Design the plate that carries an optical head and swivels up to 1.3 degrees about one point. Origin: pivot axis, plate underside; x rearward.

- Pivot: 14.98 mm sleeve rising 0.7 mm, M5 screw reaching 6.5 mm up.
- Head on top: 98 x 49 mm, corners R8.5, from x = -16.5; M4 screws at (-10.2, ±12.5) and (75.2, 0), reaching 6 mm down.
- 5 mm balls: (0, 21.5), bottom at -2.3; (0, -16), bottom at -0.65.
- Spring, 11 mm outside, pressing down with 87 N at (24.5, 9), seat 1.5 mm up, round a fixed 5.5 mm stud.
- Pitch screw's bush, 5.95 mm, at (106.5, 0), 30 N; M3 brake screw from the -y side.
- Yaw pad, 3 mm stem, at x = 96, y = -5.5; plunger at x = 94.5, y = +5.5.

Behind the head it passes a window from y = -9 to 7.9 and z = -3.5 to 9.2, which ends at x = 100; the pitch screw moves the plate 1.9 mm up or down at x = 106.5. Thickness up to 7.4 mm, mass matters, 200 a year.

The plate is a 99 x 50 mm slab under the head with a tongue reaching back to the two adjusters. The yaw contacts make the tongue 11 mm wide. Thickness is 7 mm: it covers the M5 screw's tip by 0.5 mm and gives the M4 screws 6 mm of thread. At the tongue's root 30 N acts on a 21 mm lever, which gives 7 N/mm², so aluminium is ample and keeps it light. R3.5 fillets blend the root.

The ball seats are 5.05 mm bores, 2.7 and 4.35 mm deep, whose floors set the balls' heights. The spring sits in a 12 mm pocket on a 1.5 mm floor. The hole there is 7.5 mm, because yaw moves the plate about half a millimetre past the fixed stud. A 15 mm recess, 1 mm deep, centres the pivot sleeve.

It is milled from plate, underside first, since pivot and ball seats all start from that face, then anodised.

The model, in build123d:

```python
"""Tilt plate. x = 0 is the middle of the head, 32.5 mm behind the pivot; z = 0 is the underside."""

from build123d import *

BREAK = 0.3
GLUE = 0.05  # play of a bonded round seat
BASE_T = 10
PIVOT_X = -32.5
BEARING_BORE = 15
BEARING_W = 11
LIP_T = 1.5
SPACER_T = 1
REGISTER_DEPTH = 1
PLATE_Z, PLATE_T, PLATE_EDGE = LIP_T + BEARING_W + SPACER_T, 7, 0.5
TONGUE_W, PITCH_X, YAW_X = 11, 74, 63.5
TONGUE_ROOT_R = 3.5
REST_AT, REST_BALL = (PIVOT_X, 21.5), 5  # ball on the pitch axis that stops roll
ROLL_STOP_AT, ROLL_STOP_GAP = (PIVOT_X, -16), 0.35  # a second ball meets the bearing's outer ring under overload
PAD_T = 1.2
PAD_HOLE = 3
PAD_HOLE_DEPTH = 3.5
REST_Z = BASE_T + PAD_T + REST_BALL / 2
ROLL_STOP_Z = LIP_T + BEARING_W + ROLL_STOP_GAP + REST_BALL / 2
BALL_SEATS = [(at, z + REST_BALL / 2 - PLATE_Z) for at, z in ((REST_AT, REST_Z), (ROLL_STOP_AT, ROLL_STOP_Z))]
HOLD_AT = (-8, 9)
HOLD_FLOOR = 1.5
HOLD_HOLE = 7.5
HOLD_POCKET = 12
BUSH_D = 6
HEAD_L = 98
HEAD_W = 49
HEAD_R = 8.5
COLUMNS = [(-42.7, -12.5), (-42.7, 12.5), (42.7, 0)]
DOWN = (Align.CENTER, Align.CENTER, Align.MAX)


def bore(d, depth):
    """A flat-bottomed hole down from the current places."""
    Cylinder(d / 2, depth, align=DOWN, mode=Mode.SUBTRACT)


def head_outline(inset=0):
    with BuildSketch() as outline:
        RectangleRounded(HEAD_L - 2 * inset, HEAD_W - 2 * inset, HEAD_R - inset)
    return outline.sketch


def plate_outline():
    with BuildSketch() as outline:
        add(head_outline(-PLATE_EDGE))
        SlotCenterPoint((PITCH_X / 2, 0), (PITCH_X, 0), TONGUE_W)
        root = [v for v in outline.vertices() if abs(v.X - HEAD_L / 2) < 1 and abs(v.Y) < TONGUE_W]
        fillet(root, TONGUE_ROOT_R)
    return outline.sketch


with BuildPart() as plate:
    extrude(plate_outline(), PLATE_T)
    chamfer(plate.edges().group_by(Axis.Z)[-1], PLATE_EDGE)
    chamfer(plate.edges().group_by(Axis.Z)[0], BREAK)
    with Locations(*COLUMNS):
        Hole(4 / 2)  # M4
    with Locations((PITCH_X, 0)):
        Hole(BUSH_D / 2)
    with Locations((PIVOT_X, 0)):
        Hole(5 / 2)  # M5
        Hole(BEARING_BORE / 2, REGISTER_DEPTH)
    for at, depth in BALL_SEATS:
        with Locations(at):
            Hole((REST_BALL + GLUE) / 2, depth)
    with Locations((*HOLD_AT, PLATE_T)):
        CounterBoreHole(HOLD_HOLE / 2, HOLD_POCKET / 2, PLATE_T - HOLD_FLOOR)
    with Locations(Plane.XZ.offset(TONGUE_W / 2)):
        with Locations((YAW_X, PLATE_T / 2)):
            bore(PAD_HOLE, PAD_HOLE_DEPTH)
        with Locations((PITCH_X, PLATE_T / 2)):
            bore(3, TONGUE_W / 2)  # M3, for the drag screw

result = plate.part
```
